This is the middle slice of a micro servo's case, between two covers. It holds the drive and sheds up to 1.6 W of motor heat. Millimetres: x from the motor end, y from the middle, z from the lower seam.

- Covers: 16.6 x 8.5, corners R0.8; upper seam at z 6.8
- Output at (12.2, 0): bush 4.02 x 1.5, top at the upper seam; potentiometer 6.3 across, z 2.7 to 4.9, with a tab 3.6 wide that reaches 4.7 toward the motor; circuit board R3.5, z 0.7 to 1.5, its square end reaching 5.75 toward the motor, corners R1.15
- Motor at (3, -1.25): can 5.0, nose 2.0, front face at z 4.7
- Gear pins, 0.79: (7.8, 0) and (4.88, 1.18), lower ends at z 5.3 and 5.0; lowest gears start at z 7.0 and 6.2, 5.0 across
- Output's tab, 1.0 thick, underside at z 7.08, reaches 2.85; stop it 95 degrees either side of +x with 44 N
- Top cover: bore R3.65 about the output, hole 1.25 at (1.15, -3.1)
- Case screws, M1: three pass through from below at (1.15, 3.1) and (15.45, ±3.1); one comes from above at (5.3, -3), rolls its thread in this part and ends at z 5.05
- Front: slotted locating boss, 2.5 x 4.4 x 0.5, at (8.3, z 3.4)
- 3,000 a year

The case must place four axes for very small gears and carry heat away. I mill it from 6061-T6: it conducts well, and 3,000 a year doesn't call for a die.

Bush seat, pin seats and spigot are cut from above in one set-up, so their spacing doesn't depend on reclamping. The bush presses 0.02 mm into a 4.00 seat. Each pin stands in a blind 0.80 hole with a 1.6 mm thrust pad round it, 0.03 mm under its gear. The lower gear turns in its own pocket, which cuts away one side of the long pin's pad and opens the top 0.9 mm of that pin's seat.

A 2.02 mm hole, reamed from above in the same set-up, locates the motor's nose, while a 5.1 mm bore leaves room for glue round the can. The wall outside it is 0.45 mm.

The spigot is an arc and two separate lugs, all on R3.63, that together centre the top cover. The lugs also stop the tab; 44 N on 0.86 mm² is about 50 MPa. A 1.2 mm peg in the far corner fixes the cover's angle.

CAD program (build123d, mm):

```python
"""Middle case. Heights here start 5.6 below the lower seam: take off 5.6 to get the brief's z."""

from collections import namedtuple
from math import acos, atan2, cos, degrees, dist, radians, sin
from build123d import *

LENGTH, WIDTH, CORNER_R, FOOT = 16.6, 8.5, 0.8, 6
FRONT, BACK = -WIDTH / 2, WIDTH / 2
Z_LOW_SEAM = 5.6
Z_HIGH_SEAM = 12.4
EDGE_BREAK = 0.1
LEAD_IN = 0.3
BOSS_W, BOSS_H, BOSS_OUT, BOSS_R, BOSS_BREAK, SLOT_W, SLOT_H = 2.5, 4.4, 0.5, 0.5, 0.05, 1.15, 3.2
Z_BOSS = (Z_LOW_SEAM + Z_HIGH_SEAM) / 2
Teeth = namedtuple("Teeth", "module count shift addendum angle thinning")
FINE_MODULE = 0.15
LAST_MODULE = 0.2
SHIFT = 0.35
PINION_ADDENDUM = 0.9
MOTOR_PINION = Teeth(FINE_MODULE, 9, SHIFT, PINION_ADDENDUM, 20, 0)
MIDDLE_PINION, MIDDLE_WHEEL = MOTOR_PINION._replace(count=10), Teeth(FINE_MODULE, 32, -SHIFT, 1, 20, 0.03)
LAST_PINION, OUTPUT_WHEEL = Teeth(LAST_MODULE, 10, SHIFT, PINION_ADDENDUM, 25, 0), Teeth(LAST_MODULE, 34, -SHIFT, 1.1, 25, 0.016)


def pitch_r(teeth):
    return teeth.module * teeth.count / 2


def polar(radius, angle, centre=(0, 0)):
    return (centre[0] + radius * cos(radians(angle)), centre[1] + radius * sin(radians(angle)))


def heading(start, end):
    return degrees(atan2(end[1] - start[1], end[0] - start[0]))


def apex(a, from_a, b, from_b):
    """The point at these distances from a and b, on the right of the line from a to b."""
    base = dist(a, b)
    return polar(from_a, heading(a, b) - degrees(acos((from_a**2 + base**2 - from_b**2) / (2 * from_a * base))), a)


OUTPUT = (12.2, 0)
MOTOR = (FOOT / 2, FRONT + FOOT / 2)
LONG_PIN = (OUTPUT[0] - pitch_r(OUTPUT_WHEEL) - pitch_r(LAST_PINION), 0)
SHORT_PIN = apex(LONG_PIN, pitch_r(MIDDLE_WHEEL) + pitch_r(MIDDLE_PINION), MOTOR, pitch_r(MIDDLE_WHEEL) + pitch_r(MOTOR_PINION))
PIN_SEAT_D = 0.8
END_FLOAT = 0.03
Z_LONG_PIN = 10.9
Z_SHORT_PIN = 10.6
Z_FIRST, Z_SECOND, PAD_H, PAD_D = 11.8, 12.6, 0.1, 1.6
Z_SHORT_PAD, Z_LONG_PAD = Z_FIRST - END_FLOAT, Z_SECOND - END_FLOAT
OUTPUT_ROOM_R = 3.65
WHEEL_ROOM_R = 2.6
RELIEF_NOTCH_D, RELIEF_NOTCH_OFF = 1.6, 1.1
Z_SPIGOT = 14.1
SPIGOT_PLAY = 0.02
SPIGOT_INNER_R = 3
SPIGOT_END = 1
PEG_D = 1.2
PEG_CHAMFER = 0.2
BUSH_SEAT_D = 4
BUSH_L = 1.5
BUSH_PASS_D = 3.5
BUSH_MOUTH = 4.4
TRAVEL, OVERTRAVEL = 180, 5
TAB_T = 1
STOP_INNER_R = 2.3
Z_MOTOR, Z_UNDER_DECK, GLUE_GAP = 10.3, 10.5, 0.1
MOTOR_D = 5
MOTOR_NOSE_D = 2
MOTOR_NOSE_HOLE = MOTOR_NOSE_D + 0.02  # reamed: the nose sets the first mesh, and the glue fills the gap round the can
POT_D = 6.3
POT_H = 2.2
POT_TAB_W = 3.6
POT_TAB_REACH = 4.7
Z_POT = Z_UNDER_DECK - POT_H
BOARD_R = 3.5
BOARD_REACH = 5.75
BOARD_CORNER_R = 1.15
BOARD_PLAY = 0.12
LEDGE = 0.35
BAY_R, BAY_REACH, BAY_CORNER_R = BOARD_R + BOARD_PLAY, BOARD_REACH + BOARD_PLAY, BOARD_CORNER_R + BOARD_PLAY
BOARD_T = 0.8
Z_BOARD = 6.3
Z_LEDGE = Z_BOARD + BOARD_T + BOARD_PLAY
SCREW_PASS_D = 1.1
PILOT_D = 0.9
SCREW_INSET = 1.15
CORNER_SCREWS = [(SCREW_INSET, BACK - SCREW_INSET), (LENGTH - SCREW_INSET, BACK - SCREW_INSET), (LENGTH - SCREW_INSET, FRONT + SCREW_INSET)]
PEG = (SCREW_INSET, FRONT + SCREW_INSET)
DECK_SCREW = (5.3, -3)
SCREW_RELIEF_D = 1.5
Z_SCREW_RELIEF = 10.6
UP, DOWN = (Align.CENTER, Align.CENTER, Align.MIN), (Align.CENTER, Align.CENTER, Align.MAX)


def level(z):
    return Plane.XY.offset(z)


def from_below(z):
    """A plane at z for holes that go upward; its y runs against the product's."""
    return Plane((0, 0, z), x_dir=(1, 0, 0), z_dir=(0, 0, -1))


def flipped(points):
    return [(x, -y) for x, y in points]


def flats(builder, z):
    return [face for face in builder.faces().filter_by(Plane.XY) if abs(face.center().Z - z) < 1e-4]


def rim(builder, z):
    """The outer edges of the flat faces at height z."""
    return [edge for face in flats(builder, z) for edge in face.outer_wire().edges()]


def mouths(builder, z):
    """The edges of the openings in the flat faces at height z."""
    return [edge for face in flats(builder, z) for wire in face.inner_wires() for edge in wire.edges()]


def case_outline():
    with BuildSketch() as plan:
        with Locations((LENGTH / 2, 0)):
            RectangleRounded(LENGTH, WIDTH, CORNER_R)
    return plan.sketch


def boss_outline():
    """Seen from the front: x along the case, y up."""
    with BuildSketch() as plan:
        with Locations((LENGTH / 2, Z_BOSS)):
            RectangleRounded(BOSS_W, BOSS_H, BOSS_R)
            SlotOverall(SLOT_H, SLOT_W, rotation=90, mode=Mode.SUBTRACT)
    return plan.sketch


def first_room_outline():
    """The first wheel's pocket in the gear deck. A notch opens it into the top of the long pin's seat, where it would leave a skin."""
    with BuildSketch() as plan:
        with Locations(SHORT_PIN):
            Circle(WHEEL_ROOM_R)
        with Locations(polar(RELIEF_NOTCH_OFF, heading(LONG_PIN, SHORT_PIN), LONG_PIN)):
            Circle(RELIEF_NOTCH_D / 2)
    return plan.sketch


def spigot_outline():
    """An arc round the tab's track and the two stops: together they centre the top cover on the output."""
    with BuildSketch() as plan:
        with Locations(OUTPUT):
            Circle(OUTPUT_ROOM_R - SPIGOT_PLAY)
            Circle(SPIGOT_INNER_R, mode=Mode.SUBTRACT)
        with Locations((OUTPUT[0] + SPIGOT_END, 0)):
            Rectangle(WIDTH, WIDTH, align=(Align.MAX, Align.CENTER), mode=Mode.SUBTRACT)
        add(stop_outline())
    return plan.sketch


def stop_outline():
    """Two lugs; the output gear's tab lies flat against them just beyond each end of the travel."""
    angle = TRAVEL / 2 + OVERTRAVEL
    face = polar(TAB_T / 2, angle + 90, OUTPUT)
    with BuildSketch() as plan:
        Polygon(face, polar(WIDTH, angle, face), polar(WIDTH, 170, face), align=None)
        with Locations(OUTPUT):
            Circle(OUTPUT_ROOM_R - SPIGOT_PLAY, mode=Mode.INTERSECT)
            Circle(STOP_INNER_R, mode=Mode.SUBTRACT)
        with Locations(LONG_PIN):
            Circle(WHEEL_ROOM_R, mode=Mode.SUBTRACT)
        mirror(about=Plane.XZ)
    return plan.sketch


def bay_outline(inset=0):
    """The board's bay about the output axis: square toward the motor, round at the other end."""
    radius, reach = BAY_R - inset, BAY_REACH - inset
    with BuildSketch() as plan:
        with BuildLine():
            FilletPolyline((0, radius), (-reach, radius), (-reach, -radius), (0, -radius), radius=BAY_CORNER_R - inset)
            CenterArc((0, 0), radius, -90, 180)
        make_face()
    return plan.sketch


def pot_outline(play=0):
    """The potentiometer's round body and the tab that keys it."""
    with BuildSketch() as plan:
        Circle(POT_D / 2 + play)
        RectangleRounded(POT_TAB_REACH + play, POT_TAB_W + 2 * play, CORNER_R + play, align=(Align.MAX, Align.CENTER))
    return plan.sketch


with BuildPart() as case:
    extrude(level(Z_LOW_SEAM) * case_outline(), Z_HIGH_SEAM - Z_LOW_SEAM)
    chamfer(rim(case, Z_LOW_SEAM) + rim(case, Z_HIGH_SEAM), EDGE_BREAK)
    extrude(Plane.XZ.offset(-FRONT) * boss_outline(), BOSS_OUT)
    chamfer(case.faces().sort_by(Axis.Y)[0].edges(), BOSS_BREAK)
    # Spigot with the travel stops, and the peg
    extrude(level(Z_HIGH_SEAM) * spigot_outline(), Z_SPIGOT - Z_HIGH_SEAM)
    chamfer([edge for edge in rim(case, Z_SPIGOT) if edge.geom_type == GeomType.CIRCLE and edge.radius > OUTPUT_ROOM_R - EDGE_BREAK], LEAD_IN)
    with Locations((*PEG, Z_HIGH_SEAM)):
        Cylinder(PEG_D / 2, Z_SPIGOT - PEG_CHAMFER - Z_HIGH_SEAM, align=UP)
    with Locations((*PEG, Z_SPIGOT)):
        Cone(PEG_D / 2, PEG_D / 2 - PEG_CHAMFER, PEG_CHAMFER, align=DOWN)
    # The first wheel's pocket, and a thrust pad round each pin
    with Locations((*LONG_PIN, Z_HIGH_SEAM)):
        Cylinder(PAD_D / 2, Z_LONG_PAD - Z_HIGH_SEAM, align=UP)
    extrude(level(Z_SHORT_PAD - PAD_H) * first_room_outline(), Z_SPIGOT - Z_SHORT_PAD, mode=Mode.SUBTRACT)
    with Locations((*SHORT_PIN, Z_SHORT_PAD)):
        Cylinder(PAD_D / 2, PAD_H, align=DOWN)
    # From below: the board's bay with its ledge, the potentiometer's pocket, the motor's bore and the lead-in of its nose hole.
    # The nose hole itself is reamed from above, with the seats
    extrude(Pos(*OUTPUT, Z_LOW_SEAM) * bay_outline(), Z_LEDGE - Z_LOW_SEAM, mode=Mode.SUBTRACT)
    with Locations((*MOTOR, Z_LOW_SEAM)):
        Cylinder((MOTOR_D + GLUE_GAP) / 2, Z_MOTOR - Z_LOW_SEAM, align=UP, mode=Mode.SUBTRACT)
    chamfer(mouths(case, Z_LOW_SEAM), EDGE_BREAK)
    for outline, top in ((bay_outline(LEDGE), Z_POT), (pot_outline(GLUE_GAP), Z_UNDER_DECK)):
        extrude(Pos(*OUTPUT, Z_LEDGE) * outline, top - Z_LEDGE, mode=Mode.SUBTRACT)
    with Locations((*DECK_SCREW, Z_LOW_SEAM)):
        Cylinder(SCREW_RELIEF_D / 2, Z_SCREW_RELIEF - Z_LOW_SEAM, align=UP, mode=Mode.SUBTRACT)
    with Locations(from_below(Z_MOTOR) * Pos(*flipped([MOTOR])[0])):
        CounterSinkHole(MOTOR_NOSE_HOLE / 2, MOTOR_NOSE_HOLE / 2 + LEAD_IN, Z_HIGH_SEAM - Z_MOTOR, counter_sink_angle=90)
    # From above: the seats of bush and pins, and the holes for the screws
    with Locations((*OUTPUT, Z_HIGH_SEAM)):
        CounterSinkHole(BUSH_SEAT_D / 2, BUSH_MOUTH / 2, BUSH_L, counter_sink_angle=90)
        Hole(BUSH_PASS_D / 2)
    for centre, top, bottom in ((LONG_PIN, Z_LONG_PAD, Z_LONG_PIN), (SHORT_PIN, Z_SHORT_PAD, Z_SHORT_PIN)):
        with Locations((*centre, top)):
            CounterSinkHole(PIN_SEAT_D / 2, PIN_SEAT_D / 2 + EDGE_BREAK, top - bottom, counter_sink_angle=90)
    for spots, diameter in (([DECK_SCREW], PILOT_D), (CORNER_SCREWS, SCREW_PASS_D)):
        with Locations(*spots):
            Hole(diameter / 2)

result = case.part
```
